Between a robot's elbow and its wrist runs a straight hollow member, to be bonded onto an end fitting at either end. The fittings' shoulders are 246.5 mm apart and 75 mm across; the member should be flush with them.

From each shoulder a spigot of 70.94 mm reaches 25 mm inward. It carries a 4 mm pin, 4 mm from the shoulder, which stands 1.8 mm out of the bonding surface. The two pins must end up on one line, as they keep the elbow's and wrist's axes parallel. The glue wants a gap of about 0.03 mm all round.

A stop against the arm's brakes bends or twists the member with up to 270 N m. Wires run inside, and cable straps go round the outside. It is wiped with cleaning agents. 30 a year.

A drawn 6061-T6 tube, 75 mm outside and 70 mm inside, is nearly finished when it arrives. The lathe faces it to 246.5 mm and bores each end to 71 mm, 26 mm deep. That gives the spigots their 0.03 mm glue line and 1 mm of spare depth. Anodising protects it from cleaning agents.

The bored ends have a 2 mm wall and are the weakest place: 270 N m / 8.2 cm³ = 33 MPa, far below yield. If the same 270 N m twists the joint, the glue bears 270,000 / (35.5 × π × 71 × 25) = 1.4 MPa. Bending asks twice as much of it, 270,000 / (π × 35.5² × 25) = 2.7 MPa on the most strained side; a structural epoxy on well-prepared aluminium holds 15 MPa or more.

A notch 4.04 mm wide and 6.5 mm deep in each end takes the pin. Open notches let the tube slide on after the pins are pressed in. One setting cuts both on the same line, so the tube sets the angle between the joints and the glue only holds it.

The part in CadQuery (millimetres):

```python
"""Forearm tube."""

import cadquery as cq

FOREARM = 392.2
ELBOW_OFFSET = 131
LARGE_OUT = 66  # base, shoulder, elbow
WRIST_SIDE = 47.7
DOWEL_D = 4
FIT = 0.04  # the notch's play over the pin
BEND_LEG = ELBOW_OFFSET - LARGE_OUT
FORE_TUBE_D = 75
TUBE_WALL = 2
BELL_L = 30
BELL_LAP = 25
PLUG_COLLAR = 3
KEY_AT = 4
FORE_TUBE_L = FOREARM - BEND_LEG - BELL_L - PLUG_COLLAR - WRIST_SIDE


def tube_section(d, length):
    """Each end is bored for the spigot that is bonded in."""
    seat, raw, deep = d / 2 - TUBE_WALL, d / 2 - TUBE_WALL - 0.5, BELL_LAP + 1
    return [(seat + 0.4, 0), (d / 2, 0), (d / 2, length), (seat + 0.4, length), (seat, length - 0.4), (seat, length - deep), (raw, length - deep - 0.5), (raw, deep + 0.5), (seat, deep), (seat, 0.4)]


KEY_NOTCH_W, KEY_NOTCH_AT = DOWEL_D + FIT, KEY_AT + 0.5
d = FORE_TUBE_D
length = FORE_TUBE_L

tube = cq.Workplane("XZ").polyline(tube_section(d, length)).close().revolve(360, (0, 0, 0), (0, 1, 0))
notches = (  # both notches lie on one line
    cq.Workplane("XZ")
    .pushPoints([(0, 0), (0, length)])
    .slot2D(2 * KEY_NOTCH_AT + KEY_NOTCH_W, KEY_NOTCH_W, 90)
    .extrude(-d)
)

result = tube.cut(notches)
```
